- Closes one side of a gearbox, houses a wet steering brake and carries the end of its shaft.
- Datum: seating face and shaft axis; outward is plus.
- Case: bore 132; six M8 holes on a 156 circle, at 40, 90, 140, 220, 270 and 320 degrees from the line to the axle.
- Neighbours' edges: 75 mm from the axis at 0 degrees, 81 at 180.
- Brake pack: 28.8 thick and 115 across. A pressure plate at -16 moves out 9 mm to close it. The still plates have six round ears, radius 7.75, centred 54.5 out.
- A turning sleeve, 79 across, reaches +31.
- Bearing 22207, 72 x 23, starts at +34 and needs 0.4 mm of end play.
- Loads: 320 N m, 3.75 kN outward, about 18 kN across the bearing.
- Oil inside, mud outside; 600 a year.

A stepped pot with a closed end suits sand-cast iron, with bores, spigot and face then machined.

The pack closes at -16 + 9 + 28.8 = 21.8, so its floor lies there, in a 116 bore. Six slots of radius 8 hold the ears and take the 320 N m. They leave 3.4 mm of wall in the 131.88 spigot, which centres the cover in the case. Beyond the pack an 82 bore lets the sleeve pass, with 3 mm in hand before the bearing for wear. The 72 seat runs from 34 to 57.4, and a 7 mm floor closes the end.

A round flange of 174 would hit both neighbours, so it has flats 73 from the axis.

The bearing's load acts 45.5 mm outside the flange. Tilting gives the worst bolt 2.3 kN and the brake adds 0.6, which is little for M8.

The part in OpenSCAD (millimetres):

```openscad
// Brake cover.

$fn = 180;
eps = 0.01;

B22207 = [35, 72, 23, 44.5];
END_FLOAT = 0.4;  // beside the bearing's slip-fitted outer ring, so that the cover never loads the rollers endways
CLUTCH_STROKE = 9;
PRESSURE_FLANGE = [74, 80];
DISCS = 9;
DISC_D = 114;
DISC_THICK = 2;
STEEL_THICK = 1.2;
EARS = 6;
EAR_RADIUS = 54.5;
EAR_SLOT = 16;
STUB_D = 79;  // the turning sleeve, whose teeth carry the brake's turning discs
PACK_AT = PRESSURE_FLANGE[1] + CLUTCH_STROKE;
PACK_PITCH = DISC_THICK + STEEL_THICK;
PACK_END = PACK_AT + DISCS * PACK_PITCH;
CLUTCH_SHOULDER = 130;
COVER_FACE = 96;
STOCK = 2.5;
BRAKE_COVER_D = 174;
BRAKE_PCD = 156;
BRAKE_FLATS = [73, -73];
BRAKE_BORE = 132;
BRAKE_PLATE = 10;
BRAKE_BOLTS = [40, 90, 140, 220, 270, 320];
BOLT_HOLE = 9;
BRAKE_SEAT = [CLUTCH_SHOULDER - COVER_FACE, CLUTCH_SHOULDER + B22207[2] + END_FLOAT - COVER_FACE];
BRAKE_SPIGOT = BRAKE_BORE - 0.12;
PACK_ROOM = DISC_D + 2;
PACK_SEAT = [PRESSURE_FLANGE[1] - COVER_FACE, PACK_END - COVER_FACE];
STUB_ROOM = STUB_D + 3;  // 1.5 mm clear all round the sleeve; the 3 mm for wear lie endways, before the bearing
BRAKE_COVER = [
    [0, 61], [62, 61], [62, BRAKE_SEAT[1]], [B22207[1], BRAKE_SEAT[1]],
    [B22207[1], BRAKE_SEAT[0], -0.7], [STUB_ROOM, BRAKE_SEAT[0]], [STUB_ROOM, PACK_SEAT[1]],
    [PACK_ROOM, PACK_SEAT[1]], [PACK_ROOM, PACK_SEAT[0], -0.7],
    [BRAKE_SPIGOT, PACK_SEAT[0], -0.7], [BRAKE_SPIGOT, 0], [BRAKE_COVER_D, 0, -0.5],
    [BRAKE_COVER_D, BRAKE_PLATE, -0.5], [135, BRAKE_PLATE], [135, BRAKE_PLATE + STOCK],
    [134, 31, 6], [94, 35, 6], [91, 68, 6], [0, 68]
];

function unit(v) = v / norm(v);

// The points of one corner: edge > 0 is a radius, edge < 0 a chamfer.
function corner(before, at, after, edge) =
    let (come = unit(at - before), go = unit(after - at))
    edge == 0 ? [at] :
    edge < 0 ? [at + come * edge, at - go * edge] :
    let (
        turn = atan2(cross(come, go), come * go),
        centre = at + unit(go - come) * edge / cos(turn / 2),
        start = atan2(come[1], come[0]) - sign(turn) * 90,
        n = ceil($fn * abs(turn) / 360)
    )
    [for (i = [0 : n]) centre + edge * [cos(start + turn * i / n), sin(start + turn * i / n)]];

// The half section of a round piece, from its corners [diameter, z, edge].
module half_section(steps) {
    n = len(steps);
    at = [for (s = steps) [s[0] / 2, s[1]]];
    polygon([
        for (i = [0 : n - 1])
            each corner(at[(i + n - 1) % n], at[i], at[(i + 1) % n],
                        len(steps[i]) > 2 ? steps[i][2] : 0)
    ]);
}

// The turned cover with flats across X.
module turned_cover() {
    intersection() {
        rotate_extrude() half_section(BRAKE_COVER);
        translate([BRAKE_FLATS[1], -BRAKE_COVER_D, -BRAKE_COVER_D])
            cube([BRAKE_FLATS[0] - BRAKE_FLATS[1], 2 * BRAKE_COVER_D, 2 * BRAKE_COVER_D]);
    }
}

module bolt_holes() {
    for (a = BRAKE_BOLTS)
        rotate([0, 0, a])
            translate([BRAKE_PCD / 2, 0, -eps])
                cylinder(d = BOLT_HOLE, h = BRAKE_PLATE + 2 * eps);
}

module ear_slots() {
    for (i = [0 : EARS - 1])
        rotate([0, 0, i * 360 / EARS])
            translate([EAR_RADIUS, 0, PACK_SEAT[1]])
                mirror([0, 0, 1])
                    cylinder(d = EAR_SLOT, h = PACK_SEAT[1] - PACK_SEAT[0] + eps);
}

difference() {
    turned_cover();
    bolt_holes();
    ear_slots();
}
```
